A small airplane's tailplane carries one pitch surface across its whole middle. The opening for it is 240.4 mm long, and the tailplane is 6 mm thick at the hinge. The trailing edge is straight and lies 28 mm behind the hinge axis, which runs in the middle of the thickness.

From the centreline, pinned hinge points sit 38 and 104 mm to each side; each has a leg 2 mm thick and 12.5 mm long for this part. One servo drives it, through a horn under the surface 29 mm left of centre. The horn's base is 10 x 15 mm; its spike, 2.4 mm thick, 6 mm long and 2.4 mm deep, starts 9 mm behind the hinge. The surface moves 20 degrees up and down, against about 0.03 N m of air load in a fast dive. Yearly quantity is 3,000, for use outdoors.

One horn has to move both halves, so the surface stays in one piece, 238 mm long with 1.2 mm free at each end. Bead foam, moulded and parted in the middle plane, keeps it light behind the hinge.

Bare foam is too soft in twist. The right end lies 148 mm from the horn, and that stretch takes 0.019 N m of the air load; with a shear modulus of about 3 MPa and a torsion constant of some 750 mm⁴, the foam alone would wind up by about 35 degrees, more than the whole throw. So a skin of polyester film, 0.04 mm thick without its glue, is ironed on all round the section. Closed round some 120 mm², it has a torsion constant of about 37 mm⁴ at a shear modulus of about 1,400 MPa, and brings the twist down to about 1.5 degrees. Its edges lap by 5 mm, since at an open seam only the soft foam would carry the shear across, and part of the stiffness would be lost, and its glue has to melt before the beads soften. It goes on before the hinge holes are drilled, and is cut open over the slot for the horn's spike. The film itself weighs about 0.9 g.

It is 6 mm thick at the hinge and 3 mm at the trailing edge, the least that the beads are trusted to fill. The hinge legs decide how thin it may be: at the end of a 2.1 mm hole about 1.3 mm of foam is left above and below. The four holes are drilled in a jig, since the pins of the hinge points must share one axis.

The slot for the horn's spike is 2.5 mm deep and leaves only 1.9 mm of foam at its rear end. A pad on the upper face, about 17 mm wide at its foot and 1 mm high, adds some back. The front face falls back by 18 degrees above and below the axis; with a matching face on the tailplane, the 20 degrees of movement stay free.

The model, in CadQuery:

```python
"""Elevator.

x runs left from the centreline, y aft and z up; the hinge axis lies at y = 710, z = 177.5.
"""

import math
import cadquery as cq

PLAY = 0.1  # glue gap round what is set in foam
LAND = 3  # trailing edges that the beads can fill
TAIL_Z = 177.5
HINGE_Y, TE_Y = 710, 738
ELEVATOR_T, ELEVATOR_HALF, ELEVATOR_HORN_X = 6, 119, 29
ELEVATOR_HINGES = (-104, -38, 38, 104)
HINGE_D = 2
HINGE_LEG = 12.5
HINGE_GAP = 0.4
HINGE_BEVEL = 18
HINGE_HOLE = (HINGE_D + PLAY, HINGE_LEG, 4.6)  # diameter, depth, countersink
HORN_T = 2.4
HORN_SPIKE = (9, 15, 2.4)
PAD = (18, 6, 24, 1)  # width, front, rear, height


def slope(degrees):
    return math.tan(math.radians(degrees))


ELEVATOR_TAPER = (ELEVATOR_T - LAND) / 2 / (TE_Y - HINGE_Y)

# where the horn's face meets the hinge; y runs aft along the horn
HORN_PLANE = cq.Plane(
    origin=(ELEVATOR_HORN_X, HINGE_Y, TAIL_Z - ELEVATOR_T / 2),
    xDir=(-1, 0, 0),
    normal=(0, ELEVATOR_TAPER, -1),
)


def spike_slot():
    y0, y1, deep = HORN_SPIKE
    width, length = HORN_T + 2 * PLAY, y1 - y0 + 2 * PLAY
    height = deep + PLAY + 1
    spread = 2 * height * slope(3)
    return (
        cq.Workplane(HORN_PLANE)
        .workplane(offset=-deep - PLAY)
        .center(0, (y0 + y1) / 2)
        .rect(width, length)
        .workplane(offset=height)
        .rect(width + spread, length + spread)
        .loft(ruled=True)
    )


def pad():
    """The raised pad opposite the horn."""
    width, y0, y1, high = PAD
    face = cq.Plane(
        origin=HORN_PLANE.toWorldCoords((0, 0, -ELEVATOR_T)),
        xDir=HORN_PLANE.xDir,
        normal=HORN_PLANE.yDir * (2 * ELEVATOR_TAPER) - HORN_PLANE.zDir,
    )
    shrink = 2 * (high + 1) * slope(35)
    return (
        cq.Workplane(face)
        .workplane(offset=-1)
        .center(0, -(y0 + y1) / 2)
        .rect(width, y1 - y0)
        .workplane(offset=high + 1)
        .rect(width - shrink, y1 - y0 - shrink)
        .loft(ruled=True)
    )


def elevator_moulding():
    # the lips of the hinge's V groove, where its bevels meet the flat flanks
    lip_z = (ELEVATOR_T / 2 - HINGE_GAP * ELEVATOR_TAPER) / (1 + ELEVATOR_TAPER * slope(HINGE_BEVEL))
    lip_y = HINGE_GAP + lip_z * slope(HINGE_BEVEL)
    te = TE_Y - HINGE_Y
    return (
        cq.Workplane("YZ", origin=(0, HINGE_Y, TAIL_Z))
        .polyline([(HINGE_GAP, 0), (lip_y, -lip_z), (te, -LAND / 2), (te, LAND / 2), (lip_y, lip_z)])
        .close()
        .extrude(ELEVATOR_HALF, both=True)
        .union(pad())
        .cut(spike_slot())
    )


moulding = elevator_moulding()  # skinned all round with 0.04 polyester film, not drawn, before the holes are drilled

d, deep, wide = HINGE_HOLE
result = (
    moulding
    .copyWorkplane(cq.Workplane("XZ", origin=(0, HINGE_Y, TAIL_Z)))
    .pushPoints([(x, 0) for x in ELEVATOR_HINGES])
    .cskHole(d, wide + 2 * HINGE_GAP, 90, depth=HINGE_GAP + deep)
)
```
